This is the rolling forearm of a welding robot. Lengths count from its rear face, offsets from the roll axis. At the rear it meets a steel spindle, 110 mm across with an 80 mm spigot; 297 mm ahead it carries the wrist housing on a flat face. A 55 mm cable pipe runs along the axis to 162 mm and ends in a rubber sleeve, 61 mm across. From there the cable needs a free way ahead. Two motors, 55 mm square and 115 long, lie beside the pipe, centred about 65 right and 29 up and down, on a bracket whose foot is 36 right. Their 12 mm shafts enter the wrist 83 right and 19 up, and 86 right and 19 down. The motors' leads come in at the rear as a flat cable, 24 by 4, along the pipe's right side, and cross to the motors some 30 mm ahead. A removable cover closes the motors' side. Worst load, in a crash: 1,750 N across at the wrist centre, 436 ahead. Workshop dust and splashes; 300 yearly.

Pipe and motors lie side by side, so the section is a tube and an open trough that share a wall. The pipe needs 27.5 mm and the bracket stands at 36, which leaves room for 5 mm of metal between 29 and 34. The outer walls are some 4 to 7 mm, thinnest beside the trough, toward the cover.

Milling that from solid would waste most of the block, so it is sand-cast in A356 with cores for tube and trough, then milled at the rear, at the front and on the bracket's pad. Ahead of the pipe the casting is scooped out to an open channel, where the cable can bend toward the tool.

The crash puts 1,750 × 0.436 = 760 N m on the rear face. Ten M5 on a 97 mm circle carry it with 4 × 760 / (10 × 0.097) = 3.1 kN on the worst screw, under the 8.2 kN proof load of grade 8.8.

Two dowels place the wrist, since the shafts must line up. Where they leave the trough, seats for lip seals keep the wrist's grease out of it.

CAD program (FreeCAD, mm):

```python
"""Forearm. x points ahead, y left and z up; the origin lies on the roll axis, 264 behind the rear face."""

import math
import FreeCAD as App
import Part
from FreeCAD import Vector

STOCK = 3  # left on castings wherever they are machined
LEAD = 0.5  # lead-in chamfer of seats and spigots
PITCH = {4: 0.7, 5: 0.8, 6: 1}
TAP_DRILL = {4: 3.3, 5: 4.2, 6: 5}
SMALL_BLEND = 2
POINT = 0.3  # height of a 118 degree drill point, in diameters


def frame(origin, x_dir, z_dir):
    x, z = Vector(*x_dir), Vector(*z_dir)
    return App.Placement(Vector(*origin), App.Rotation(x, z.cross(x), z, "ZXY"))


def upward(z, x=0, y=0):
    return frame((x, y, z), (1, 0, 0), (0, 0, 1))


def downward(z, x=0, y=0):
    return frame((x, y, z), (1, 0, 0), (0, 0, -1))


def rightward(y, x=0, z=0):
    return frame((x, y, z), (1, 0, 0), (0, -1, 0))


def forward(x, y=0, z=0):
    return frame((x, y, z), (0, 1, 0), (1, 0, 0))


def backward(x, y=0, z=0):
    return frame((x, y, z), (0, 1, 0), (-1, 0, 0))


def spot(on, u, v, w=0):
    return on * App.Placement(Vector(u, v, w), App.Rotation())


def polar(radius, angle):
    return radius * math.cos(math.radians(angle)), radius * math.sin(math.radians(angle))


def circle(diameter, count, start=0):
    return [polar(diameter / 2, start + 360 * k / count) for k in range(count)]


def grid(width, height):
    return [(u * width / 2, v * height / 2) for u, v in ((1, 1), (-1, 1), (-1, -1), (1, -1))]


def flipped(points):
    """The same points, seen from the other side of their plane."""
    return [(p[0], -p[1], *p[2:]) for p in points]


def turn(on, corners, start=0):
    """A body of revolution about the normal of "on": corners (radius, height), turned from the angle start."""
    points = [Vector(r, 0, h) for r, h in corners]
    half = Part.Face(Part.makePolygon(points + points[:1]))
    body = half.revolve(Vector(0, 0, 0), Vector(0, 0, 1), 360)
    about = App.Placement(Vector(0, 0, 0), App.Rotation(Vector(0, 0, 1), start))
    return body.transformed((on * about).toMatrix())


def boss(on, d, height):
    return Part.makeCylinder(d / 2, height).transformed(on.toMatrix())


def plate(on, corners, height):
    """An outline of corners (u, v, radius), extruded."""
    points = [Vector(u, v, 0) for u, v, radius in corners]
    bends = []
    for k, b in enumerate(points):
        radius = corners[k][2]
        if radius:
            before = (points[k - 1] - b).normalize()
            after = (points[(k + 1) % len(points)] - b).normalize()
            half = before.getAngle(after) / 2
            reach = radius / math.tan(half)
            middle = b + (before + after).normalize() * (radius / math.sin(half) - radius)
            bends.append((b + before * reach, middle, b + after * reach))
        else:
            bends.append((b, None, b))
    edges = []
    for k, (p, middle, q) in enumerate(bends):
        edges.append(Part.LineSegment(bends[k - 1][2], p).toShape())
        if middle is not None:
            edges.append(Part.Arc(p, middle, q).toShape())
    plan = Part.Face(Part.Wire(edges))
    return plan.extrude(Vector(0, 0, height)).transformed(on.toMatrix())


def block(on, width, length, height, radius=3):
    return plate(on, [(u, v, radius) for u, v in grid(width, length)], height)


def section(on, corners):
    """A closed line through corners (u, v, blend); each blend starts that far before its corner."""
    points = [on.multVec(Vector(u, v, 0)) for u, v, blend in corners]
    blends = []
    for k, b in enumerate(points):
        ends = []
        for n in (points[k - 1], points[(k + 1) % len(points)]):
            side = n - b
            ends.append(b + side * (min(corners[k][2], 0.48 * side.Length) / side.Length))
        p, q = ends
        blends.append((p, p + (b - p) * 0.57, q + (b - q) * 0.57, q))
    edges = []
    for k, blend in enumerate(blends):
        edges.append(Part.LineSegment(blends[k - 1][3], blend[0]).toShape())
        curve = Part.BezierCurve()
        curve.setPoles(list(blend))
        edges.append(curve.toShape())
    return Part.Wire(edges)


def seat(on, d, depth, at=((0, 0),)):
    r = d / 2
    side = [(0, 0), (r + LEAD, 0), (r, -LEAD), (r, -depth), (0, -depth)]
    return [turn(spot(on, *p), side) for p in at]


def bore(on, d, depth, at=((0, 0),)):
    return [boss(spot(on, *p, -depth), d, depth) for p in at]


def dowels(on, d, depth, at):
    r = d / 2
    pilot = d - 0.15  # the drill before the reamer
    side = [(0, 0), (r, 0), (r, -depth), (r - 0.04, -depth), (r - 0.04, -depth - 1), (0, -depth - 1 - POINT * pilot)]
    return [turn(spot(on, *p), side) for p in at]


def taps(on, at, size, grip, length, through=0):
    """Tapped holes for screws whose heads bear grip above the tapped face "on"."""
    pitch, core = PITCH[size], TAP_DRILL[size]
    depth = through + 2 * pitch if through else length - grip + 1.6 * pitch
    drilled = depth + 1.5 * pitch + 0.3  # depth of a tapped hole's core at its full diameter
    side = [(0, 0), (size / 2, 0), (size / 2, -depth), (core / 2, -depth), (core / 2, -drilled), (0, -drilled - POINT * core)]
    return [turn(spot(on, *p), side) for p in at]


def zero_mark(on):
    """One of the two spots, on either side of a joint, that line up at its zero; they tell on which motor turn it lies."""
    return turn(on, [(0, 1.5), (1.5, 1.5), (1.5, -0.5), (0, -0.5 - POINT * 3)])


FOREARM_REAR = 264
FOREARM_BOLTS = (backward(FOREARM_REAR), circle(97, 10, 18), 5, 44, 55)
PIPE = (51, 55)
FOREARM_FRONT = 561
FOREARM_WALL = 5
FOREARM_ROWS = [(274, 49, -102, 58, -86, 30), (281, 51, -116, 63, -94, 30), (296, 51, -126, 63.5, -101, 29), (455, 51, -124, 63.5, -105, 29), (546, 51, -120, 49, -112, 39), (FOREARM_FRONT + STOCK, 51, -119, 47.5, -112, 40)]
SCOOP = [(420, 70, 0), (432, 6, 22), (470, -18, 40), (580, -25, 0), (580, 70, 0)]  # the open channel ahead of the tube, in plan
SEAM_REAR, SEAM_SLOPE, COVER_END = (274, -68), 9.5, 545


def seam_y(x):
    return SEAM_REAR[1] - (x - SEAM_REAR[0]) * math.tan(math.radians(SEAM_SLOPE))


TROUGH = [(287, -58, 7), (456, -58, 6), (477, -39, 6), (513, -39, 5), (523, -29, 5), (540, -29, 6)]
TROUGH += flipped(TROUGH)[::-1]
TROUGH_FLOOR = -34
BRACKET_Y = -36
COVER_BOLTS = [(rightward(seam_y(x) - 1, x), [(0, z), (0, -z)], 4, 2.5, 12) for x, z in ((282, 45), (400, 62), (528, 38))]
COVER_EARS = [spot(COVER_BOLTS[1][0], *at, COVER_BOLTS[1][3]) for at in COVER_BOLTS[1][1]]
SPARE_PLUG = (downward(-64, 416, -82), [(0, 0)], 6, -1.3, 6)  # closes the hole for a user's cable clamp
WRIST_OFFSET = 19  # the wrist's shafts lie that far above and below the roll axis
WRIST_PINIONS = {"J5": (-83, WRIST_OFFSET), "J6": (-86, -WRIST_OFFSET)}
BRACKET_MIDDLE = 433
WRIST_BRACKET_BOLTS = (rightward(BRACKET_Y, BRACKET_MIDDLE), [(0, 52), (0, -52)], 5, 8, 16)
BRACKET_DOWELS = [(0, 34), (0, -34)]
WRIST_BOLTS = (forward(FOREARM_FRONT), [(-34, 36), (-34, -36), (-109, 38), (-109, -38)], 6, 9, 20)
WRIST_DOWELS = [(-60, 36), (-60, -36)]
PINION_SEAL, PINION_SEAL_X = (12, 22, 7), FOREARM_FRONT - 1.5  # they keep the wrist's grease out of the trough
PIPE_SLEEVE, PIPE_SLEEVE_X = (61, 12), 408  # rubber, between the guide pipe's front end and its cored hole


def forearm_corners(tube_side, cover_side, half, chamfer_y, crown):
    top = [(tube_side, half - 13, 44), (-30, half, 20), (chamfer_y, half - 1.5, 12), (cover_side, crown, 9)]
    return top + flipped(top)[::-1]


def beyond_seam(rear, front):
    """All that lies on the cover's side of the seam."""
    return plate(upward(-100), [(rear, seam_y(rear), 0), (front, seam_y(front), 0), (front, seam_y(front) - 80, 0), (rear, seam_y(rear) - 80, 0)], 200)


def forearm_skin():
    skin = Part.makeLoft([section(forward(x), forearm_corners(*sizes)) for x, *sizes in FOREARM_ROWS], True, True)
    ear = [(0, 0), (4.9, 0), (5.3, -18), (0.4, -29), (0, -29)]
    for on, start in zip(COVER_EARS, (-90, 90)):
        skin = skin.fuse(turn(on, ear, start))
    return skin


def forearm_core():
    core = Part.makeLoft([section(rightward(y), TROUGH) for y in (TROUGH_FLOOR, -140)], True, True)
    core = core.cut(block(rightward(TROUGH_FLOOR + 2, BRACKET_MIDDLE), 28, 118, TROUGH_FLOOR - BRACKET_Y + 2 + STOCK, 5))  # pad of the motor bracket
    way = block(rightward(-20, 295), 28, 42, 28, 4)  # way of the motor leads
    tube = plate(forward(290), [(45, -44, 40), (45, 44, 40), (TROUGH_FLOOR + FOREARM_WALL, 56, 6), (TROUGH_FLOOR + FOREARM_WALL, -56, 6)], 120)
    rear = boss(forward(245), 73, 47)
    sleeve = boss(forward(PIPE_SLEEVE_X - 2), PIPE_SLEEVE[0], PIPE_SLEEVE[1] + 2)
    for room in (way, tube, rear, sleeve):
        core = core.fuse(room)
    return core.removeSplitter()


def forearm_outside():
    outside = forearm_skin()
    outside = outside.cut(plate(upward(-80), SCOOP, 160))
    outside = outside.cut(beyond_seam(SEAM_REAR[0] - 4, COVER_END))
    flange = turn(forward(0), [(0, FOREARM_REAR - STOCK), (55, FOREARM_REAR - STOCK), (55.5, 280), (42, 289), (0, 289)], 180)
    outside = outside.fuse(flange).removeSplitter()
    r = PIPE[1] / 2 + 1
    outside = outside.cut(boss(forward(400), 2 * r, 180))
    # the mouth of the pipe's hole, where it runs out into the scoop and the front face
    mouth = [e for e in outside.Edges if e.BoundBox.XMin > 410 and all(abs(math.hypot(v.Y, v.Z) - r) < 0.01 for v in e.Vertexes)]
    return outside.makeFillet(SMALL_BLEND, mouth)


FACES = [
    boss(backward(FOREARM_REAR), 114, STOCK + 1),
    plate(forward(FOREARM_FRONT), [(-121, -50, 0), (-18, -50, 0), (-18, 50, 0), (-121, 50, 0)], STOCK + 1),
    block(WRIST_BRACKET_BOLTS[0], 44, 115, STOCK + 1, 8),
]
BORES = [
    *seat(backward(FOREARM_REAR), 80, 5),
    *bore(forward(FOREARM_FRONT), 16, 23, list(WRIST_PINIONS.values())),
    *seat(forward(FOREARM_FRONT), PINION_SEAL[1], FOREARM_FRONT - PINION_SEAL_X + PINION_SEAL[2], list(WRIST_PINIONS.values())),
]
HOLES = [
    *taps(*FOREARM_BOLTS),
    *taps(*WRIST_BOLTS), *dowels(forward(FOREARM_FRONT), 6, 9, WRIST_DOWELS),
    *taps(*WRIST_BRACKET_BOLTS), *dowels(WRIST_BRACKET_BOLTS[0], 4, 6, BRACKET_DOWELS),
    *(tap for bolts in COVER_BOLTS for tap in taps(*bolts)),
    zero_mark(upward(55.2, 268, 0)), *taps(*SPARE_PLUG, through=6),
]

forearm = forearm_outside().cut(forearm_core())
# first faces and bores, then the holes in them
for tools in (FACES, BORES, HOLES):
    forearm = forearm.cut(tools)

result = forearm.removeSplitter()
Part.show(result)
```
